The board under a treadmill's walking belt carries the user. Distances are measured back from the front roller's axis, and sideways from the middle.

- Rollers: 50.8 mm in diameter, axes at 0 and 1573 mm; the belt is 500 mm wide.
- Rests on eight cushions, 333 mm out, at 135, 555, 1035 and 1450 mm. An 8 mm shoulder screw passes through at each, and the board slides on it.
- Load: 2.0 kN standing, 3.3 kN running peaks.
- A low-friction sheet is glued on top.
- The hood stands in the way beyond 270 mm out, as far back as 62 mm.
- Plastic foot rails 1.55 m long are screwed on from below with 4.2 mm tapping screws, 295 mm out, at 235, 635, 1075 and 1495 mm. Their bosses are 9 mm across and reach 8 mm below the board's top. Allow for growth between 0 and 40 °C.
- Belt guides are screwed underneath with 4.2 mm tapping screws too, 278 mm out, at 322 and 348 mm.
- 10,000 a year.

A flat board of this size at a modest price means fibreboard, routed in one setting and painted to keep out damp. At 18 mm, with the load at mid-width and a 500 mm long strip working, 2.0 kN over the 665 mm span gives about 12 MPa. Running peaks give about 20 MPa. Ordinary MDF breaks at roughly 30 MPa, but over millions of steps it bears only about half of that, 15 MPa. In ordinary MDF the board is thus overloaded by a third when a heavy user runs. It is therefore made of high-density fibreboard with a bending strength of at least 45 MPa, which bears about 22 MPa at the same 18 mm. At about 900 kg/m³ it weighs 17 kg, some 3 kg more than in ordinary MDF.

It is 700 mm wide where the cushions are. Ahead of 90 mm it narrows to 520 mm, passes between the hood's sides and ends 32 mm behind the roller's axis, almost 7 mm from the roller itself. The belt is thus supported nearly all the way.

The foot rails grow about 1260 x 0.00012 x 20 = 3 mm. Their rear screws get round holes and the others slots with 5 mm of travel each way. Each is 11.1 mm wide for the boss in the upper 8 mm and 5.6 mm wide below, which leaves 10 mm of board for the screw's head to pull on.

The shoulder screws get 10 mm holes, so the board moves freely.

The part in CadQuery (millimetres):

```python
"""Platform. y runs forward, with the front roller's axis at y = 1635 (HINGE_Y); z runs up from the board's underside."""

import cadquery as cq

SIDES = (-1, 1)
DECK_BOX = dict(type="box", w=50.8, h=25.4, wall=2, r=4)
HINGE_Y = 1635
BELT_WIDE = 500
BELT_GUIDE_X, BELT_GUIDE_Y, BELT_GUIDE, BELT_GUIDE_SCREWS = BELT_WIDE / 2 + 9, 1300, (30, 50, (42, 42), 1.9), [(19, 12), (19, 38)]
DECK_IN = 320
DECK_FRONT = 1545
DECK_X = DECK_IN + DECK_BOX["h"] / 2
PLATFORM_THICK = 18  # high-density fibreboard, bending strength at least 45 MPa
PLATFORM_REAR = 100
CUSHION_YS, RAIL_SCREW_X, RAIL_SCREW_YS = (185, 600, 1080, 1500), 295, (140, 560, 1000, 1400)
RAIL_BOSS_DEEP, BOSS_SLOT, SCREW_SLOT, RAIL_FLOAT = 8, 11.113, 5.556, 5  # slots of 7/16 and 7/32 in

RAIL_SCREWS = [(s * RAIL_SCREW_X, y) for s in SIDES for y in RAIL_SCREW_YS]
CUSHIONS = [(s * DECK_X, y) for s in SIDES for y in CUSHION_YS]
GUIDE_PILOTS = [(s * (BELT_GUIDE_X + x), BELT_GUIDE_Y + y - BELT_GUIDE[1] / 2) for s in SIDES for x, y in BELT_GUIDE_SCREWS]
PLATFORM_PLAN = [(-350, PLATFORM_REAR), (350, PLATFORM_REAR), (350, DECK_FRONT), (260, DECK_FRONT), (260, HINGE_Y - 32), (-260, HINGE_Y - 32), (-260, DECK_FRONT), (-350, DECK_FRONT)]


def rail_slots(wide, deep):
    """The foot rails are fixed at the rear, and grow and shrink forward in slots."""
    return (
        cq.Workplane("XY", origin=(0, 0, PLATFORM_THICK))
        .pushPoints([(x, y) for x, y in RAIL_SCREWS if y > RAIL_SCREW_YS[0]])
        .slot2D(2 * RAIL_FLOAT + wide, wide, 90)
        .pushPoints([(s * RAIL_SCREW_X, RAIL_SCREW_YS[0]) for s in SIDES])
        .circle(wide / 2)
        .extrude(-deep)
    )


board = (
    cq.Workplane("XY")
    .polyline(PLATFORM_PLAN)
    .close()
    .extrude(PLATFORM_THICK)
    .edges(cq.selectors.BoxSelector((-261, DECK_FRONT - 1, 0), (261, DECK_FRONT + 1, PLATFORM_THICK)))
    .fillet(8)
    .edges("|Z and (<X or >X or >Y)")
    .fillet(4)
)
board = (
    board.faces(">Z")
    .workplane(origin=(0, 0, 0))
    .pushPoints(CUSHIONS)
    .hole(10)
    .pushPoints(GUIDE_PILOTS)
    .hole(3)
)
board = board.cut(rail_slots(SCREW_SLOT, PLATFORM_THICK)).cut(rail_slots(BOSS_SLOT, RAIL_BOSS_DEEP))

result = board
```
